This part closes the top of a welded pedestal and carries the cast foot of a 550 kg robot arm.

Positions are in mm from the column's axis, on the upper face.

- Below: a square steel column, 508 mm outside with a 12.7 mm wall, joined permanently.
- Above: a flat cast foot, 22 mm thick, with 22 mm holes for M20 screws at (205, ±115), (115, ±195), (-115, ±195) and (-208, ±161). Nobody can reach underneath.
- The foot also has two reamed 12 mm locating holes at (0, ±205). A replacement arm must come back to the same place.
- The foot must not be strained when it is tightened.
- Overturning moment up to 10,500 N m.
- Stay within a 650 mm square.
- Hands touch the rim.
- Yearly need: 1,200.

The screws can only be driven from above, so the plate itself must hold the threads. Eight M20 holes are tapped right through 24 mm of steel, 1.2 times the screw's diameter.

S235 plate is laser-cut and welded to the column. Welding pulls it out of flat, and a cast foot bolted to a warped face would be strained. So it starts as 25.4 mm plate and is faced to 24 mm only after welding. Threads and locating holes are also made then, so the heat cannot shift them.

Two holes at (0, ±205) are reamed 12 mm, 12.6 mm deep, for pins that go in 12 mm. One takes a round dowel and the other a diamond pin, so the arm returns to its place without the pitch of the holes having to be exact.

At 550 mm square the plate stands 21 mm past the column on each side, which leaves a ledge for the weld underneath. Both rims are broken by 0.5 mm for the hands.

The model, in build123d:

```python
"""Pedestal top."""

import math
from typing import NamedTuple
from build123d import *

PEDESTAL_H = 870
SHOULDER_X, SHOULDER_Z = 145, 540
ARM_L = 870
ELBOW_RISE, FOREARM_L = 210, 1025
POSE = {"swivel": 49.5, "shoulder": -49, "elbow": -49, "roll": 0, "bend": 30, "twist": 0}
BASE = Pos(0, 0, PEDESTAL_H)
TURRET = BASE * Rot(0, 0, POSE["swivel"])
ARM = TURRET * Pos(SHOULDER_X, 0, SHOULDER_Z) * Rot(0, POSE["shoulder"], 0)
ELBOW = ARM * Pos(0, 0, ARM_L) * Rot(0, -POSE["elbow"], 0)
FOREARM = ELBOW * Pos(FOREARM_L, 0, ELBOW_RISE)
WRIST = FOREARM * Rot(0, POSE["bend"], 0)
STOCK = 3
LEAD_IN = 0.5
EDGE_BREAK = 0.5  # on the cut edges that a hand meets
SLOT_PLAY = 1  # either way, along the slot that takes a clocking dowel
PITCH = {3: 0.5, 4: 0.7, 5: 0.8, 6: 1, 8: 1.25, 10: 1.5, 12: 1.75, 16: 2, 20: 2.5}
CLEARANCE = {3: 3.4, 4: 4.5, 5: 5.5, 6: 6.6, 8: 9, 10: 11, 12: 13.5, 16: 17.5, 20: 22}
HEAD = {3: 5.5, 4: 7, 5: 8.5, 6: 10, 8: 13, 10: 16, 12: 18, 16: 24, 20: 30}  # ISO 4762
WASHERS = {6: (6.4, 12, 1.6), 8: (8.4, 16, 1.6), 10: (10.5, 20, 2), 20: (21, 37, 3)}  # ISO 7089, 300 HV
HERE = Location()


def along(axis, x=0, y=0, z=0):
    """A place whose z points along the named axis."""
    way = [int(axis[0] + "1") * (axis[1] == name) for name in "XYZ"]
    return Plane((x, y, z), (0, 1, 0) if axis[1] == "X" else (1, 0, 0), way).location


def polar(r, angle, x=0, y=0):
    return x + r * math.cos(math.radians(angle)), y + r * math.sin(math.radians(angle))


def corners(x0, x1, y0, y1):
    return [(x0, y0), (x1, y0), (x1, y1), (x0, y1)]


def both_sides(points):
    return [*points, *[(p[0], -p[1], *p[2:]) for p in reversed(points)]]


class Holes(NamedTuple):
    """Like holes in the face at 'at'. kind: "drill", "ream" or "tap" (d and depth are then the thread's)."""
    at: Location
    points: list
    d: float
    depth: float
    kind: str = "drill"
    through: bool = False
    counterbore: tuple = ()
    tip: float = 140  # the drill's point, in degrees
    mouth: float = 0  # chamfer of a hole that is left open

    @property
    def reach(self):
        """How deep the tap goes; a reamer goes as deep as its drill."""
        return self.depth + (2.2 * PITCH[self.d] if self.kind == "tap" and self.through else 0)

    @property
    def drilled(self):
        """Diameter and depth of the drill that goes first."""
        if self.kind == "tap":
            return round(self.d - PITCH[self.d] + 0.01, 1), self.reach + 2 * PITCH[self.d]
        if self.kind == "ream":
            return round(self.d - (0.3 if self.d < 13 else 0.5), 1), self.depth + 0.6
        return self.d, self.depth + self.through


class Bore(NamedTuple):
    """A round cut from 'top' down to the face at 'at'. core: what is open before; a seat is finished to size and has a lead-in."""
    at: Location
    d: float
    top: float
    core: float = 0
    seat: bool = False
    lead_in: bool = True


class Facing(NamedTuple):
    """A rectangle that is milled flat, from 'top' down to the face at 'at'."""
    at: Location
    x0: float
    x1: float
    y0: float
    y1: float
    top: float = STOCK


class Slot(NamedTuple):
    """A blind slot for a dowel in the face at 'at'. It bears along y only."""
    at: Location
    d: float
    depth: float


class Bolts(NamedTuple):
    """Cap screws across the joint face at 'at'; their heads, or their washers, bear 'grip' above it."""
    at: Location
    points: list
    m: int
    grip: float
    length: int
    washer: bool = False

    @property
    def head_z(self):
        return self.grip + (WASHERS[self.m][2] if self.washer else 0)

    def on(self, place):
        return self._replace(at=place * self.at)

    def tapped(self, through=0):
        return Holes(self.at, self.points, self.m, through or math.ceil(self.length - self.head_z + 1.6 * PITCH[self.m]), "tap", bool(through))

    def clear(self, sunk=0):
        bore = (HEAD[self.m] + (1 if self.m < 8 else 2), sunk) if sunk else ()
        return Holes(self.at * Pos(0, 0, self.grip + sunk), self.points, CLEARANCE[self.m], self.grip + sunk, "drill", True, bore)


PEDESTAL_TOP_W = 550
PEDESTAL_TOP_T = 24  # faced flat after welding
FOOT_T = 22
DECK_Z = (135, 160)
SWIVEL_AT = along("+Z", z=DECK_Z[1])
FOOT_BOLTS = Bolts(HERE, both_sides([(205, 115), (115, 195), (-115, 195), (-208, 161)]), 20, FOOT_T, 50, True)
FOOT_DOWELS = [(0, 205), (0, -205)]
FOOT_DOWEL = (12, 24, 12)
SHOULDER_MOTOR_Y = 30
TOWER_TOP = 474
TOWER_ANGLE = 122
SWIVEL_MODULE = 2.5
SWIVEL_TEETH = (26, 86)
TOWER = polar(SWIVEL_MODULE * sum(SWIVEL_TEETH) / 2, TOWER_ANGLE)
SWIVEL_MOTOR_AT = along("-Z", *TOWER, TOWER_TOP) * Rot(0, 0, 180)
SHOULDER_MOTOR_AT = along("-Y", SHOULDER_X, SHOULDER_MOTOR_Y, SHOULDER_Z) * Rot(0, 0, -90)
ELBOW_MOTOR_Y = 2
MOTOR_PLATE_X = (72, 90)
ELBOW_MOTOR_AT = along("-Y", y=ELBOW_MOTOR_Y) * Rot(0, 0, 180)
CASE_AT = along("+X", z=ELBOW_RISE)
ROLL_X = 205
ROLL_AT = along("+X", ROLL_X, 0, ELBOW_RISE)
MOTOR_PLATE_AT = along("+X", MOTOR_PLATE_X[0], 0, ELBOW_RISE)
SPUR_MODULE = 2


class Stage(NamedTuple):
    """A wrist motor's spur stage: teeth, where the motor stands round the forearm's axis, and the gears' rear face."""
    pinion: int
    wheel: int
    angle: float
    x: float

    @property
    def centre(self):
        return polar(SPUR_MODULE * (self.pinion + self.wheel) / 2, self.angle)


STAGES = {"roll": Stage(38, 68, 49, 144), "bend": Stage(26, 60, -37, 119), "twist": Stage(26, 38, 180, 94)}
PLUG_SIDE = {"roll": 90, "bend": 0, "twist": 90}
WRIST_MOTORS_AT = {axis: MOTOR_PLATE_AT * Pos(*stage.centre) * Rot(0, 0, PLUG_SIDE[axis]) for axis, stage in STAGES.items()}
BEVEL_MODULE, BEND_BEVEL, MITRE = 2, (28, 9), (18, 7)  # teeth, face width
SIDE_MODULE = 1.5
SIDE_TEETH = 27
IDLER_X = SIDE_MODULE * SIDE_TEETH
CROSS_X = 2 * IDLER_X


def rounded(points, r=0):
    """A polygon with round corners; a third number is that corner's own radius."""
    with BuildSketch() as sketch:
        area = sum(a[0] * b[1] - a[1] * b[0] for a, b in zip(points, [*points[1:], points[0]]))
        Polygon(*[p[:2] for p in (points if area > 0 else points[::-1])], align=None)
        for x, y, radius in [(*p, r)[:3] for p in points]:
            if radius:
                fillet(sketch.vertices().sort_by_distance((x, y, 0))[0], radius)
    return sketch.sketch


def pad(points, z0, z1, at=HERE, r=0, taper=0, edge=0, mode=Mode.ADD):
    """An outline extruded from z0 to z1, with draft, and a radius on its far edge."""
    way = Plane(at).z_dir * math.copysign(1, z1 - z0)
    face = (at * Pos(0, 0, z0) * rounded(points, r)).face()
    with BuildPart(mode=Mode.PRIVATE) as solid:
        extrude(face if z1 > z0 else -face, abs(z1 - z0), taper=taper)
        if edge:
            fillet(solid.faces().sort_by(Axis((0, 0, 0), way))[-1].edges(), edge)
    add(solid.part, mode=mode)


def turned(profile, at=HERE, r=0, mode=Mode.ADD):
    """A (radius, z) outline revolved about the z of 'at'."""
    revolve(at * Plane.XZ.location * rounded(profile, r), Axis(at), mode=mode)


def cut_outline(cut):
    """The (radius, z) outline of a bore or hole."""
    r = cut.d / 2
    if isinstance(cut, Bore):
        mouth = [(r, cut.top - LEAD_IN), (r + LEAD_IN, cut.top)] if cut.seat and cut.lead_in else [(r, cut.top)]
        return [(0, 0), (r, 0), *mouth, (0, cut.top)]
    drill, deep = cut.drilled
    line = [(0, -deep - drill / 2 / math.tan(math.radians(cut.tip / 2))), (drill / 2, -deep)]
    line += {"tap": [(drill / 2, -cut.reach), (r, -cut.reach)], "ream": [(r, -deep)]}.get(cut.kind, [])
    if cut.counterbore:
        line += [(r, -cut.counterbore[1]), (cut.counterbore[0] / 2, -cut.counterbore[1])]
    if cut.mouth:
        line += [(line[-1][0], -cut.mouth), (line[-1][0] + cut.mouth, 0)]
    return [*line, (line[-1][0], 1.5), (0, 1.5)]


def machine(*cuts):
    """Takes facings, bores, slots and holes out of the piece."""
    cutters = []
    for cut in cuts:
        with BuildPart(mode=Mode.PRIVATE) as cutter:
            if isinstance(cut, Facing):
                pad(corners(*cut[1:5]), 0, cut.top + 0.5)
            elif isinstance(cut, Slot):
                with BuildSketch(Plane.XY.offset(-cut.depth)):
                    SlotCenterToCenter(2 * SLOT_PLAY, cut.d)
                extrude(amount=cut.depth + 1)
            else:
                turned(cut_outline(cut))
        cutters += [cut.at * Pos(*p) * cutter.part for p in (cut.points if isinstance(cut, Holes) else [(0, 0)])]
    add(cutters, mode=Mode.SUBTRACT)


def rim_of(shape, at):
    """The outline of the flat face at 'at'."""
    plane = Plane(at)
    faces = [face for face in shape.faces().filter_by(plane) if plane.contains(face.center(), 0.01)]
    return min(faces, key=lambda face: face.distance_to(plane.origin)).outer_wire()


def break_edges(part, places):
    chamfer([edge for at in places for edge in rim_of(part.part, at).edges()], EDGE_BREAK)


PEDESTAL_TOP = corners(-PEDESTAL_TOP_W / 2, PEDESTAL_TOP_W / 2, -PEDESTAL_TOP_W / 2, PEDESTAL_TOP_W / 2)
PEDESTAL_TOP_CUTS = [FOOT_BOLTS.tapped(PEDESTAL_TOP_T), Holes(HERE, FOOT_DOWELS, *FOOT_DOWEL[::2], "ream")]
PEDESTAL_TOP_RIMS = [HERE, along("-Z", z=-PEDESTAL_TOP_T)]


def way(at, x=0, y=0, z=1):
    return [round(v, 6) for v in ((at * Pos(x, y, z)).position - at.position).normalized()]


MESH = {}  # turns of each shaft for one turn of the shaft that it meshes with


def meshed(name, place, teeth, mate, mate_teeth, contact):
    """Turns a gear about its axis until a gap meets its mate's tooth at the pitch point."""
    local = [(at.inverse() * contact).position for at in (place, mate)]
    angles = [math.degrees(math.atan2(p.Y, p.X)) for p in local]
    tangents = [Vector(way(at, -p.Y, p.X, 0)) for at, p in zip((place, mate), local)]
    sense = round(tangents[0].dot(tangents[1]))
    MESH[name] = sense * mate_teeth / teeth
    return place * Rot(0, 0, angles[0] + (180 - sense * angles[1] * mate_teeth) / teeth)


SHAFTS = {"swivel input": TURRET * SWIVEL_AT, "shoulder rotor": TURRET * SHOULDER_MOTOR_AT, "elbow rotor": ELBOW * ELBOW_MOTOR_AT,
          "roll input": ELBOW * ROLL_AT, "bend input": FOREARM * along("-Y"), "twist input": WRIST * along("+X", CROSS_X)}
MITRE_R, BEND_BEVEL_R = BEVEL_MODULE * MITRE[0] / 2, BEVEL_MODULE * BEND_BEVEL[0] / 2
for shaft, place, count, mate, mate_count, contact in [
    ("swivel rotor", TURRET * SWIVEL_MOTOR_AT, SWIVEL_TEETH[0], "swivel input", SWIVEL_TEETH[1], TURRET * Pos(*polar(SWIVEL_MODULE * SWIVEL_TEETH[1] / 2, TOWER_ANGLE))),
    ("bend tube", FOREARM * along("-X"), BEND_BEVEL[0], "bend input", BEND_BEVEL[0], FOREARM * Pos(-BEND_BEVEL_R, -BEND_BEVEL_R)),
    ("front cross shaft", WRIST * along("+Y", CROSS_X), MITRE[0], "twist input", MITRE[0], WRIST * Pos(CROSS_X + MITRE_R, MITRE_R)),
    ("idler", WRIST * along("+Y", IDLER_X), SIDE_TEETH, "front cross shaft", SIDE_TEETH, WRIST * Pos(1.5 * IDLER_X, 0)),
    ("rear cross shaft", WRIST * along("+Y"), SIDE_TEETH, "idler", SIDE_TEETH, WRIST * Pos(IDLER_X / 2, 0)),
    ("twist shaft", FOREARM * along("-X"), MITRE[0], "rear cross shaft", MITRE[0], FOREARM * Pos(-MITRE_R, MITRE_R)),
    *[(f"{axis} rotor", ELBOW * WRIST_MOTORS_AT[axis], stage.pinion, mate, stage.wheel, ELBOW * CASE_AT * Pos(*polar(SPUR_MODULE * stage.wheel / 2, stage.angle)))
      for (axis, stage), mate in zip(STAGES.items(), ("roll input", "bend tube", "twist shaft"))],
]:
    SHAFTS[shaft] = meshed(shaft, place, count, SHAFTS[mate], mate_count, contact)

with BuildPart() as part:
    pad(PEDESTAL_TOP, -PEDESTAL_TOP_T, 0, r=6)
    break_edges(part, PEDESTAL_TOP_RIMS)
    machine(*PEDESTAL_TOP_CUTS)

result = part.part
```
